Three 5 mm cables run along the outside of our robot's upper arm. Every time the elbow bends they slide lengthwise, and they need guiding so that they neither snag nor rub on the arm. Their plugs are fitted beforehand, Ø16 and 26 mm long, and have to pass through.

The arm is an aluminium tube, Ø86 outside, 284 mm from end face to end face. Each end has a Ø116 flange, 6 mm thick, with hexagon bolts that a fitter tightens from the tube's side with a spanner, so keep well clear of them. The tube has two M3 threads in line, 39 and 237 mm from the shoulder end, in a 3 mm wall. No real load beyond the cables' drag. 100 a year; light weight counts, since the shoulder carries it.

A closed duct keeps the cables in from every side. With its saddles it would need a complicated mould for 100 pieces a year, so it is printed in PA12 powder as one piece.

The duct is 212 mm long and starts 32 mm from the shoulder end. That leaves 26 mm to the flange there and 34 mm at the other end for a spanner. Outside it is 46 × 32 mm with 2.5 mm walls; the inside, 41 × 27 mm, lets a 16 mm plug through and gives the cables room to slide side by side.

Two saddles, 14 mm long and hollowed to the tube's Ø86, carry it 7 mm clear of the tube. One M3 screw goes down through each. A 6.5 mm hole in the roof admits screw and driver, and continues through the floor into the saddle, so that the head lies below the surface the cables slide on. Shallow seams 1 mm wide run round both ends and along the sides.

The cables slide over the inner edges of both mouths at every bend of the elbow, and square edges would wear their jackets: they are rounded to 2 mm. The rims of the screw holes inside the duct are rounded to 0.5 mm, in the floor and in the roof, since the cables lie on the roof once the arm leans past upright.

Two round 3.4 mm screw holes would allow an error of only 0.4 mm over the 198 mm between them, and printed PA12 may be off by 0.3 %, or 0.6 mm. So at the elbow end the 3.4 mm hole is a slot 4.4 mm long, and the 6.5 mm hole above it one 7.5 mm long, both along the duct. The screws then allow 0.9 mm: 0.2 mm in the round hole and 0.7 mm in the slot.

The part in build123d (millimetres):

```python
"""Cable holder. A duct on two saddles; it lies along the upper arm, in the tube's coordinates. Cuffs, lid and trough are printed as one."""

from types import SimpleNamespace
from build123d import *

UPPER_ARM = 425
CLEARANCE = {3: 3.4, 4: 4.5, 5: 5.5, 6: 6.6, 8: 9}
COLLAR = 2  # bright edge of the output flange
RUNNING_GAP = 0.5
GEAR_Z = 7  # face of the flange that the circular spline is bolted to
WALL_LIP = 1
SHIELD_T = 7
SHIELD_PILOT = 2
SHIELD_LIP = 1
TAIL_PLAY = 0.05
BRAKE_SHIM = 1
CODE_HUB_T = 4.2
CODE_GAP = 2
MAGNET_GAP = 1.3
BOARD_T = 1.6
PLATE_POST = 6
PLATE_T = 2
POWER_STAGE_H = 1.1  # transistors under the gap pad
BRIDGE_PAD_T = 1
SOLENOID_NOSE = (8, 3)
BRACKET_GAP = 1
CAP_WALL = 2.5


def module(**sizes):
    """One size of joint module, with the levels that follow from its stack."""
    j = SimpleNamespace(**sizes)
    j.housing_z = COLLAR + RUNNING_GAP
    j.bearing_z = GEAR_Z - j.bearing_w
    j.spline_end = GEAR_Z + j.spline_w
    j.winding_d = j.stator_d - 2 * j.stator_rim
    j.shield_z = j.stack_z + j.stack + SHIELD_PILOT + 0.5
    j.wall_d, j.wall_end = j.gear_pcd - 7, j.seat_z + j.wall_t
    j.shaft_seal_end = j.wall_end - WALL_LIP
    j.shield_top = j.shield_z + SHIELD_T
    j.recess_z = j.stack_z + j.stack + j.end_turns + 1
    j.rear_bearing_z = j.shield_z + 1
    j.rear_bearing_end = j.rear_bearing_z + j.bearing_w
    j.lip_end = j.rear_bearing_end + SHIELD_LIP
    j.tail_d = j.journal - TAIL_PLAY
    j.shim_z = j.lip_end + RUNNING_GAP + j.spring_seat_t
    j.spring_z = j.shim_z + BRAKE_SHIM
    j.flats_z = j.spring_z + j.spring_room - 0.5
    j.star_z = j.spring_z + j.spring_room + j.brake_plate_t + j.lining_t
    j.star_end = j.star_z + j.star_t
    j.lining_z = (j.star_z - j.lining_t, j.star_end)
    j.brake_plate_z = (j.lining_z[0] - j.brake_plate_t, j.star_end + j.lining_t)
    j.circlip_z = j.brake_plate_z[1] + j.brake_plate_t
    j.spring_force = j.spring_rate * (j.spring_free - j.spring_room)
    j.solenoid_z = j.star_end + BRACKET_GAP + SOLENOID_NOSE[1]
    j.board_z = j.shield_top + j.board_post
    j.shaft_end = j.board_z - CODE_GAP
    j.code_ring_z = j.shaft_end - CODE_HUB_T
    j.plate_z = j.board_z + BOARD_T + PLATE_POST
    j.pad_z = j.board_z + BOARD_T + POWER_STAGE_H
    j.pad_end = j.pad_z + BRIDGE_PAD_T if j.bridged else j.plate_z
    j.output_ring_z = j.board_z + BOARD_T + MAGNET_GAP
    j.tube_end = j.plate_z + PLATE_T + 2
    j.post_angles = [180 / j.posts + k * 360 / j.posts for k in range(j.posts)]
    j.post_groups = [[angle for angle in j.post_angles if (90 < angle < 270) == far] for far in (False, True)]  # near the port, and away from it
    j.cap_seats = [j.plate_z + PLATE_T + length + CAP_WALL for length in j.cap_posts]
    j.motor_bay, j.brake_bay = 360 / j.posts, -360 / j.posts
    return j


LARGE = module(
    name="Large", neck_d=116, barrel_d=120, cross=65.5, port=70.5, blend=6, rim_z=111, rim_slant=13,
    cap_top=130, cap_top_d=116, cap_slant=8, cap_edge=6, posts=4, post_r=50,
    flange_screws=12, flange_pcd=106,  # for the upper arm's bolted flanges
    room_d=111, port_room_d=108, socket_d=98, dish_d=86, web_z=2, hub_d=44, hub_z=-7.5,
    clamped=True, clock_angle=7.5,
    gear_size=25, gear_d=110, spline_d=85, spline_w=10, pitch_d=63.5, brim_t=3, seat_z=40, roller=3.5,
    gear_screws=12, gear_m=4, gear_pcd=102, gear_screw_l=30, output_pcd=77, output_screw_l=25,
    stator_d=85, stack=13, stack_z=48, stator_rim=1.7, end_turns=5.5, gap_d=63, rotor_bore=51,
    bearing="6805", journal=25, bearing_d=37, bearing_w=7, inner_ring_d=28.8, cam_seat=28, shaft_bore=21,
    disc_d=100, land_d=30, shaft_seal_d=40, wall_t=1.5, shield_screw_angle=30, wave_bore=31, wave_t=0.4, wave_free=3, wave_rate=38,
    tube_d=19, tube_tip_d=18, tube_bore=16, code_disc_d=42, code_hub_d=32, code_ring_d=34, pole_w=1.5,
    board_d=108, board_post=22, cap_posts=(28, 18), plate_flat=35, bay_r=41, pad=(-29, 0, 12, 36), bridged=True,
    bus_socket=(9.6, 9.6, 12.8, 19.6), motor_socket=(18, 9.6, 12.8, 19.6), bus_spread=7.5, motor_offset=12, brake_offset=-8, lead_offset=-16, lead_r=41,
    star_d=66, star_t=2, lining_d=36, lining_bore=26, lining_t=1, brake_plate_t=1.5, flats=23.5,
    spring_d=35, spring_bore=25.6, spring_t=0.5, spring_room=3, spring_free=6.6, spring_rate=42, spring_seat_t=1, slip_torque=165,
    circlip=SimpleNamespace(t=1.2, groove=23.9, back=3, lug=4.4, lug_w=4, gap=4.2, hole=2),  # DIN 471
    brake_r=30, bracket_leg=(36, 49), bracket_w=24, bracket_screw=(45, 8), bracket_screw_l=22,
    bus_pitch=4.2, motor_pitch=5.7, pin_hole=1.5, wire_d=2.2, lead_hole=8, rated=67, peak=150, peak_amps=19,
)
UPPER_TUBE_D = 86
UPPER_TUBE_L = UPPER_ARM - 2 * LARGE.port
HOLDER_L, HOLDER_W, HOLDER_H, HOLDER_WALL, HOLDER_LIFT, HOLDER_X = 212, 46, 32, 2.5, 50, 32
HOLDER_FOOT_L, HOLDER_FOOT_W, HOLDER_TAB = 14, 18, 10
HOLDER_CUFF, HOLDER_LID, HOLDER_SEAM = 20, 9, (1, 0.5)  # seams round both ends and under the lid, and their width and depth
HOLDER_MOUTH_R, HOLDER_RIM_R, HOLDER_SLOT = 2, 0.5, 1  # rounding of the mouths and of the screw holes' rims inside, and how much longer than wide the elbow end's holes are
UP = (Align.CENTER, Align.CENTER, Align.MIN)
DOWN = (Align.CENTER, Align.CENTER, Align.MAX)


def drilled(diameter, depth):
    """A hole down from each active place."""
    Cylinder(diameter / 2, depth, align=DOWN, mode=Mode.SUBTRACT)


HOLDER_SCREWS = [Pos(0, UPPER_TUBE_D / 2, HOLDER_X + z) * Rot(-90, 0, 0) for z in (HOLDER_TAB / 2 + 2, HOLDER_L - HOLDER_TAB / 2 - 2)]

seam, depth = HOLDER_SEAM
with BuildPart() as part:
    with BuildSketch(Plane.XY.offset(HOLDER_X)):
        with Locations((0, HOLDER_LIFT + HOLDER_H / 2)):
            RectangleRounded(HOLDER_W, HOLDER_H, 4)
    extrude(amount=HOLDER_L)
    with BuildSketch(Plane.XY.offset(HOLDER_X + HOLDER_CUFF), Plane.XY.offset(HOLDER_X + HOLDER_L - HOLDER_CUFF)):
        with Locations((0, HOLDER_LIFT + HOLDER_H / 2)):
            Rectangle(HOLDER_W + 2, HOLDER_H + 2)
            RectangleRounded(HOLDER_W - 2 * depth, HOLDER_H - 2 * depth, 4 - depth, mode=Mode.SUBTRACT)
    extrude(amount=seam / 2, both=True, mode=Mode.SUBTRACT)
    with Locations(*[(side * HOLDER_W / 2, HOLDER_LIFT + HOLDER_H - HOLDER_LID, HOLDER_X + HOLDER_L / 2) for side in (-1, 1)]):
        Box(2 * depth, seam, HOLDER_L - 2 * HOLDER_CUFF, mode=Mode.SUBTRACT)
    for z in (HOLDER_X, HOLDER_X + HOLDER_L - HOLDER_FOOT_L):
        with Locations((0, UPPER_TUBE_D / 2 - 3, z)):
            Box(HOLDER_FOOT_W, HOLDER_LIFT - UPPER_TUBE_D / 2 + 4, HOLDER_FOOT_L, align=(Align.CENTER, Align.MIN, Align.MIN))
    Cylinder(UPPER_TUBE_D / 2, UPPER_TUBE_L, align=UP, mode=Mode.SUBTRACT)
    with BuildSketch(Plane.XY.offset(HOLDER_X)):
        with Locations((0, HOLDER_LIFT + HOLDER_H / 2)):
            RectangleRounded(HOLDER_W - 2 * HOLDER_WALL, HOLDER_H - 2 * HOLDER_WALL, 2)
    extrude(amount=HOLDER_L, mode=Mode.SUBTRACT)
    # a round hole at the shoulder end, and a slot at the elbow end that takes up the print's error in length
    shoulder_end, elbow_end = [place * Pos(0, 0, HOLDER_LIFT + HOLDER_H - UPPER_TUBE_D / 2) for place in HOLDER_SCREWS]
    for width, down in ((6.5, HOLDER_H + 1), (CLEARANCE[3], HOLDER_H + HOLDER_LIFT)):
        with Locations(shoulder_end):
            drilled(width, down)
        with BuildSketch(elbow_end):
            SlotCenterToCenter(HOLDER_SLOT, width, rotation=90)
        extrude(amount=-down, mode=Mode.SUBTRACT)
    # the edges that the cables slide over: both mouths, and the screw holes' rims in floor and roof
    ends = part.faces().sort_by(Axis.Z)
    fillet([edge for end in (ends[0], ends[-1]) for edge in end.inner_wires()[0].edges()], HOLDER_MOUTH_R)
    floor, roof = HOLDER_LIFT + HOLDER_WALL, HOLDER_LIFT + HOLDER_H - HOLDER_WALL
    inside = [face for face in part.faces().filter_by(Axis.Y) if min(abs(face.center().Y - y) for y in (floor, roof)) < 0.01]
    fillet([edge for face in inside for rim in face.inner_wires() for edge in rim.edges()], HOLDER_RIM_R)

result = part.part
```
